- One axle across a mobile robot carries a rocking wheel bogie at each end.
- All positions run from the axle's middle, the same on both sides.
- Chassis cheeks, bore 40 mm with a 1 mm chamfer at its inner end: 194 to 224 mm. A set screw in each keeps the axle from turning.
- Bogie with bronze bushes, 40.00 mm bore once pressed in: 224.2 to 328.2 mm. It rocks 3° each way.
- Steel disc, 3 mm thick, then a DIN 471 circlip for 40 mm.
- Side play must not depend on how accurately the chassis is welded.
- Load: 6.4 kN upward on each side, acting 305 mm from the middle.
- Indoors, with splashes from the floor.
- 300 a year.

The side play is the hard point, so the axle itself sets it. Its middle is left at 45 mm, and the shoulders at 194 mm locate the cheeks. Cheek, bogie and disc then lie between a shoulder and a circlip groove at 331.4 mm, with 0.5 mm of play in all.

The journals are 39.95 mm, which gives 0.05 mm of running clearance in the bushes. Bending is greatest inside the cheek: 6.4 kN × 96 mm / 6,260 mm³ = 98 MPa, moderate for 42CrMo4. At each shoulder this bending is still in full. A sharp inner corner would concentrate it there, and a grinding wheel can't leave a square corner anyway, so I give the corner a radius of 0.8 mm; the chamfer in the cheek's bore clears it. The peak stress there is about 2.4 × 98 MPa = 235 MPa, well under the 650 MPa yield of quenched and tempered bar, which I therefore order.

I start from bright bar, turn and groove each journal, then grind it. Chemical nickel of 25 µm keeps off rust; a thinner coat has pores that let splashes through to the steel. It adds 0.05 mm to the diameter, as much as the whole running clearance, so I grind the journals to 39.90 mm first. All sizes drawn are those after plating. The axle is 676 mm long, with 1 mm chamfers to lead the bushes on.

The part in CadQuery (millimetres):

```python
"""Cross axle. Cheek, bogie and disc lie between a shoulder and a circlip, so their side play owes nothing to the weldment."""

import cadquery as cq

CHEEK_X = 209
CHEEK_T = 30
PIVOT_D = 40
SLEEVE_X = 228.2
SLEEVE_L = 96
BUSH_FLANGE = 4
DISC_T = 3
CLIP_X = SLEEVE_X + SLEEVE_L + BUSH_FLANGE + 0.2 + DISC_T
AXLE_X, AXLE_D, AXLE_GROOVE = 338, PIVOT_D - 0.05, (37.5, 1.85)  # DIN 471 groove for 40
AXLE_MIDDLE, AXLE_SHOULDER = 45, CHEEK_X - CHEEK_T / 2
AXLE_FILLET = 0.8  # at the shoulders; the 1 mm chamfer in the cheek's bore clears it

r, root, width = AXLE_D / 2, AXLE_GROOVE[0] / 2, AXLE_GROOVE[1]
half = [
    (AXLE_MIDDLE / 2, AXLE_SHOULDER),
    (r, AXLE_SHOULDER),
    (r, CLIP_X),
    (root, CLIP_X),
    (root, CLIP_X + width),
    (r, CLIP_X + width),
    (r, AXLE_X - 1),
    (r - 1, AXLE_X),
    (0, AXLE_X),
]

result = (
    cq.Workplane("XZ")
    .polyline(half + [(x, -z) for x, z in half[::-1]])
    .close()
    .revolve(360, (0, 0), (0, 1))
    .edges("%CIRCLE")
    .filter(lambda e: abs(abs(e.Center().z) - AXLE_SHOULDER) < 0.01 and abs(e.radius() - r) < 0.01)
    .fillet(AXLE_FILLET)
)
```
